This piece closes the rear of a 12 mm air cylinder, feeds air into it, and lines up the cover behind it. 3,000 a year.

The datum is the joint between cylinder body and cover. Forward of it, the body has a 12 mm bore that opens into a 13.2 mm recess, 1.1 mm deep. Rearward, the cover has an 8 mm hole on the same axis, 4 mm deep, and air arrives at its bottom. The cover must bed on the body's face, not on this piece.

Pressure is up to 8 bar, and neither joint may leak; we stock O-rings of 1 mm cord. With the piston back, the 4 mm end of its rod stands 6.5 mm ahead of the joint and the nut round it 7.2 mm. Both can come 2 mm closer in an overrun and must touch nothing.

Two spigots on one axis do the lining up: 11.96 mm in the cylinder and 7.96 mm in the cover. Each is 0.04 mm under its hole. The cap is turned from 6061-T6, one end in each chucking.

Between them is a flange of 13 mm, 1 mm thick. It lies in the 1.1 mm recess, so 0.1 mm stays free and the cover beds on the body. Air presses on both ends of the cap, over the 12 mm bore in front and the 8 mm hole behind, so it pushes the flange against the cover with (113 − 50) mm² × 0.8 N/mm² = 50 N.

Each spigot has an O-ring groove 1.4 mm wide, with its floor 0.75 mm from the hole's wall, which squeezes the 1 mm cord by about a quarter.

The front spigot ends 5 mm ahead of the joint, and the nut comes to 5.2 mm in an overrun. The rod's end comes to 4.5 mm, so the air passage is 4.5 mm wide and lets the 4 mm tip enter. The rear spigot is 3.6 mm long and stops short of the hole's bottom.

The model, in CadQuery:

```python
"""Rear cap. Its flange bears on the cover at z = 0."""

import cadquery as cq

BORE_D = 12
LEAD = 0.3
FLANGE_D = 13
FLANGE_T = 1
SPIGOT_D = 8
SPIGOT_L = 3.6
RING_GROOVE_W = 1.4
RING_GROOVE_DEPTH = 0.75
FIT = 0.04  # off the diameter of a spigot
REAR_CAP_L, REAR_CAP_BORE = 5, 4.5  # its air way also clears the rod's end
REAR_RINGS = [(BORE_D, 3.1), (SPIGOT_D, -1.8)]  # for each O-ring, the diameter of the hole that it seals against and the height of its middle


def turned(*outline):
    """Round piece from its half section (radius, height)."""
    return cq.Workplane("XZ").polyline(outline).close().revolve(360, (0, 0, 0), (0, 1, 0))


r, spigot = (BORE_D - FIT) / 2, (SPIGOT_D - FIT) / 2
cap = turned((REAR_CAP_BORE / 2, -SPIGOT_L), (spigot - LEAD, -SPIGOT_L), (spigot, LEAD - SPIGOT_L), (spigot, 0), (FLANGE_D / 2, 0), (FLANGE_D / 2, FLANGE_T), (r, FLANGE_T),
             (r, REAR_CAP_L - LEAD), (r - LEAD, REAR_CAP_L), (REAR_CAP_BORE / 2, REAR_CAP_L))
for d, z in REAR_RINGS:
    groove = (
        cq.Workplane("XY", origin=(0, 0, z))
        .circle(BORE_D)
        .circle(d / 2 - RING_GROOVE_DEPTH)
        .extrude(RING_GROOVE_W / 2, both=True)
    )
    cap = cap.cut(groove)

result = cap
```
